The front of a quadcopter needs one part that takes a 100 N knock and holds the camera. Measure from the main plate's upper face and the frame's centre, nose toward -y. Two 6 mm posts stand at (±16.2, -82) mm and carry a top plate 28 mm up. Both plates reach forward to y = -86.4, though between x = ±8.5 they stop at y = -82. The camera is 19 mm wide with M2 side screws and a lens up to 14 mm across, and must tilt from level to 30° upward. Fitting should need no extra fasteners, and the part sees grit, wet and frost. 10,000 a year.

A part that must give way in a knock and grip without screws calls for a soft plastic, and 10,000 a year pays for a tool: injection-moulded TPU.

Two uprights have 5.7 mm bores, stretched over the 6 mm posts. At 28.2 mm high they are pressed 0.2 mm by the top plate, so nothing rattles. A round-nosed lip joins them and reaches y = -95.8, so with the frame level it meets an upright obstacle 9.4 mm before the plates do. Nose-down by more than about 19°, as in fast flight, the top plate's front edge gets there first.

The camera sits between cheeks 2.6 mm thick and 19.2 mm apart at the base. Its screw axis is at y = -75, 13.6 mm up. There a level 14 mm lens clears the 6.4 mm sill by 0.2 mm, and at 30° it passes about 2 mm below the top plate.

Pockets in the sole keep the walls even, though the feet may still show some sink. Walls have 0.6° of draft, but the bores have none: the soft part must be pushed off their core pins.

The model, in CadQuery:

```python
"""Nose bumper. Two uprights that grip the nose posts, on stepped feet, with the camera's cheeks, joined by a sill and a round-nosed lip."""

import math
import cadquery as cq

POST_L = 28
NOSE_POST = (16.2, -82)
POST_D = 6
DRAFT = 0.6
SHUT_LEAN = 4                       # faces on which the mould's halves close
SLEEVE_BORE = POST_D - 0.3          # stretched over the post
SLEEVE_H = POST_L + 0.2             # the top plate presses the bumper down onto the main plate
BORE_LEAD = 0.3                     # lead-in of the sleeves
CAMERA_W = 19.2                     # for a 19 mm micro camera with M2 side screws
BUMPER_X, BUMPER_BACK, SILL_BACK = 21.7, -77.2, -81
LIP_Z, LIP_H, LIP_R = 3, 5.2, 1.8   # its widest line, its top, and the radius of its rim
UPRIGHT_BACK = [(18.7, BUMPER_BACK, 1), (CAMERA_W / 2, BUMPER_BACK, 0)]
UPRIGHT = [(CAMERA_W / 2, -82.5, 2), (14, -87.2, 2), (19.3, -87.2, 2), (BUMPER_X, -85.2, 2), (BUMPER_X, -82, 1), *UPRIGHT_BACK]
FOOT_BACK = [(BUMPER_X, -79.8, 1), *UPRIGHT_BACK]
FOOT = [(CAMERA_W / 2, -87.6, 2), (12.4, -90.6, 2), (17.6, -90.6, 2), (BUMPER_X, -88, 2), *FOOT_BACK]
FOOT_STEP = [(9, 1), (10.2, 0.8), (10.8, 0.5), (11.7, 0.18), (13.8, 0)]      # height, and the share of the foot's overhang that is left there
LIP_EDGE = [(4.3, -91.2, 2), (8.6, -95.8, 2.5), (17, -95.8, 4), (BUMPER_X, -93, 2.5)]
LIP_RAMP = [(-87, 0), (-96, 2.4)]   # y, height: its underside rises ahead of the main plate
LIP_SLOT = (13.5, -92.2, 4.4, 2.2)  # x, y, length, width
SILL = [(SILL_BACK, LIP_Z, 0), (-81.4, 6.4, 1), (-83.5, 6.4, 3), (-89, LIP_H - 0.2, 0), (-89, LIP_Z, 0)]      # y, height
SOLE_POCKETS = [(6.2, -85.6, 10.4, 5.4, 3.4), (15.8, -87.6, 6.2, 2.2, 8.4)]     # x, y, length, width, depth
CAMERA_AXIS = (-75, 13.6)           # y, height: a 14 mm lens clears the sill, and tilts up under the top plate
CAMERA_HOLE = 2.2                   # M2
CHEEK_HEEL = (-72.2, 12.2)
CHEEK = [(SILL_BACK, LIP_Z), (BUMPER_BACK, LIP_Z), CHEEK_HEEL, (-72.4, 15.6), (-78, 23), (SILL_BACK, 23)]     # y, height
CHEEK_T = 2.6


def slope(degrees):
    return math.tan(math.radians(degrees))


def pair(x, y):
    return [(x, y), (-x, y)]


def both_sides(half):
    """A whole outline from its right half."""
    return [*half, *[(-x, *rest) for x, *rest in reversed(half) if x]]


def rounded(corners):
    """The outline through corners (x, y, radius)."""
    points = [cq.Vector(x, y, 0) for x, y, _ in corners]
    face = cq.Face.makeFromWires(cq.Wire.makePolygon(points, close=True))
    for point, (_, _, radius) in zip(points, corners):
        if radius:
            corner = min(face.Vertices(), key=lambda v: (v.Center() - point).Length)
            face = face.fillet2D(radius, [corner])
    return face.outerWire()


def upright_section(height, share):
    """The right upright's plan at a height, with that share of the foot's overhang."""
    corners = [(x + (u - x) * share, y + (v - y) * share, radius) for (x, y, radius), (u, v, _) in zip(UPRIGHT, FOOT)]
    section = rounded(corners)
    if height > LIP_Z:
        section = section.offset2D((LIP_Z - height) * slope(DRAFT), "arc")[0]
    return section.moved(cq.Location(cq.Vector(0, 0, height)))


def loft(sections):
    return cq.Workplane(obj=cq.Solid.makeLoft(sections))


def sleeve_bore(height):
    radius = SLEEVE_BORE / 2
    return (
        cq.Workplane("XZ")
        .polyline([(0, 0), (radius + BORE_LEAD, 0), (radius, BORE_LEAD), (radius, height), (0, height)])
        .close()
        .revolve(360, (0, 0, 0), (0, 1, 0))
    )


def bumper_hollows():
    """The bores, and the pockets that keep the walls of sill and feet even."""
    hollows = cq.Workplane("XY")
    for x, y in pair(*NOSE_POST):
        hollows = hollows.add(sleeve_bore(SLEEVE_H).translate((x, y, 0)))
    hollows = hollows.combine()
    for x, y, length, width, depth in SOLE_POCKETS:
        outline = cq.Sketch().rect(length, width).vertices().fillet(1).reset()
        for px, py in pair(x, y):
            pocket = cq.Workplane("XY", origin=(px, py, 0)).placeSketch(outline).extrude(depth, taper=2 * DRAFT)
            hollows = hollows.union(pocket)
    return hollows


step = [upright_section(*row) for row in FOOT_STEP]
upright = (
    loft([upright_section(LIP_Z, 1), step[0]])
    .union(loft(step))
    .union(loft([step[-1], upright_section(SLEEVE_H, 0)]))
)

cheek_side = (
    cq.Workplane("YZ")
    .polyline(CHEEK)
    .close()
    .moveTo(*CAMERA_AXIS)
    .circle(CAMERA_HOLE / 2)
    .extrude(BUMPER_X)
)
cheek = (
    cq.Workplane("XY", origin=((CAMERA_W + CHEEK_T) / 2, CAMERA_AXIS[0], LIP_Z))
    .rect(CHEEK_T, POST_L)
    .extrude(POST_L, taper=DRAFT)
    .intersect(cheek_side)
)

lip = (
    cq.Workplane("XY", origin=(0, 0, LIP_Z))
    .placeSketch(cq.Sketch().face(rounded(both_sides([*LIP_EDGE, (BUMPER_X, SILL_BACK - 1, 0)]))))
    .extrude(LIP_H - LIP_Z, taper=DRAFT)
    .faces(">Z")
    .edges("not >Y")
    .fillet(LIP_R)
)

# the gap between the feet, widest at the bottom
gap_draft = LIP_Z * slope(DRAFT)
gap = (
    cq.Workplane("XY", origin=(0, SILL_BACK - gap_draft + 5, 0))
    .rect(CAMERA_W + 2 * gap_draft, 10)
    .extrude(LIP_Z, taper=DRAFT)
)
sole = (
    cq.Workplane("XY", origin=(0, 0, LIP_Z))
    .placeSketch(cq.Sketch().face(rounded(both_sides([*LIP_EDGE, *FOOT_BACK[:-1]]))))
    .extrude(-LIP_Z, taper=DRAFT)
    .cut(gap)
)

sill = cq.Workplane("YZ").placeSketch(cq.Sketch().face(rounded(SILL))).extrude(NOSE_POST[0], both=True)
ramp = (
    cq.Workplane("YZ")
    .polyline([*LIP_RAMP, (LIP_RAMP[1][0], 0)])
    .close()
    .extrude(BUMPER_X + 1, both=True)
)
slots = (
    cq.Workplane("XY", origin=(0, 0, LIP_Z))
    .pushPoints(pair(*LIP_SLOT[:2]))
    .slot2D(*LIP_SLOT[2:])
    .extrude(LIP_Z, both=True, taper=-SHUT_LEAN)
)

result = (
    upright.union(cheek)
    .mirror("YZ", union=True)
    .union(lip)
    .union(sole)
    .union(sill)
    .cut(ramp)
    .cut(slots)
    .cut(bumper_hollows())
)
```
